At each corner of a standing pallet, an arm swings inward about an upright spindle to feel for the corner block. The corners are mirror images, two of each hand. Sizes are from the spindle's axis with the arm parked: first along the conveyor, then outboard.

- The spindle's flange, 32 mm across, has a 9.95 mm pilot and four M4 threads on a 23 mm circle.
- A feeler pin, 24 mm across, hangs from an M6 screw at (96, 52).
- A sensor sits on top at (1, 71), on two M3 screws 25.4 mm apart.
- A guard takes M3 screws at (52, 34) and (66, 34), and a cable clip one M4 at (10, 17).
- Parked, nothing may reach 50 mm inboard: the pallet's side passes and stands at 58 mm, give or take 5.
- The drive gives 2.8 N m, up to 3.9. The pin may weigh 0.2 kg.
- Eight a year.

Every fixing point lies in one plane, so a flat plate will do: 4.76 mm S235, laser-cut, tapped and zinc-plated. All holes go straight through, so the same arm turned over serves the opposite hand, and only one part is made.

The plate is cranked. A neck leads from the hub to the pin, and a 24 mm wide strip runs back outboard for the sensor. When the arm has swung 53° to the block, the sensor is still 42 mm outboard of the axis and looks at the pallet's side. Parked, the plate reaches only 18 mm inboard, round the spindle flange.

The 10 mm hole centres the arm on the pilot with 0.05 mm of play. A laser can miss by more, so this hole is cut at 9.7 mm and reamed to 10 H7 before plating. Four screws carry the torque: 3.9 / (4 × 0.0115) = 85 N each, easily held by M4. Corners are rounded to 8 mm, so loose wrap finds no sharp corner.

The model, in FreeCAD:

```python
"""Arm. Y is outboard; the opposite hand is the same arm, turned over."""

from math import cos, radians, sin
import FreeCAD as App
import Part
from FreeCAD import Vector

STRIP_T = 4.76
CLEAR = {3: 3.4, 4: 4.5, 5: 5.5, 6: 6.6}  # ISO 273 medium
FLANGE_D = 32
FLANGE_PCD = 23
PILOT_D = 10
ARM_HEEL, ARM_TOE, ARM_CRANK, ARM_W, ARM_NECK = -28, 72, 82, 24, 12
ARM_SENSOR = (1, 71)
FEELER = (96, 52)
FEELER_D = 24
GUARD_Y = 22
GUARD_SCREWS = [(-6, 12), (-20, 12)]  # from the guard's toe
SENSOR_PITCH = 25.4
LEAD_D = 4
CLIP_REACH = 8
ARM_CLIP = (0, 17)


def pierce(plate, points, d):
    return plate.cut([Part.makeCylinder(d / 2, STRIP_T + 2, Vector(x, y, -1)) for x, y in points])


def bolt_circle(d, start=0, y=0):
    return [(d / 2 * cos(radians(start + a)), y + d / 2 * sin(radians(start + a))) for a in range(0, 360, 90)]


def clip_screw(d):
    """From the axis of what a P-clip holds to its screw."""
    return d / 2 + CLIP_REACH


def arm_taps():
    return [(ARM_SENSOR[0] + x * SENSOR_PITCH / 2, ARM_SENSOR[1]) for x in (-1, 1)] + [(ARM_TOE + x, GUARD_Y + y) for x, y in GUARD_SCREWS]


def arm_clip_tap():
    return [(ARM_CLIP[0] + clip_screw(LEAD_D), ARM_CLIP[1])]


plan = [(0, -ARM_NECK), (ARM_TOE, GUARD_Y - 2), (FEELER[0] + FEELER_D / 2 + 1, FEELER[1]), (ARM_TOE, ARM_CRANK), (ARM_HEEL, ARM_CRANK),
        (ARM_HEEL, ARM_CRANK - ARM_W), (ARM_TOE / 2, ARM_CRANK - ARM_W), (-ARM_NECK, 0)]
outline = Part.makePolygon([Vector(x, y, 0) for x, y in plan + plan[:1]])
arm = Part.Face(outline).extrude(Vector(0, 0, STRIP_T))
arm = arm.fuse(Part.makeCylinder(FLANGE_D / 2 + 2, STRIP_T)).removeSplitter()
arm = arm.makeFillet(8, [e for e in arm.Edges if e.BoundBox.ZLength > STRIP_T / 2])
arm = pierce(arm, [(0, 0)], PILOT_D)
arm = pierce(arm, bolt_circle(FLANGE_PCD, 45), CLEAR[4])
arm = pierce(arm, [FEELER], CLEAR[6])
arm = pierce(arm, arm_taps(), 3)
arm = pierce(arm, arm_clip_tap(), 4)

result = arm
Part.show(result)
```
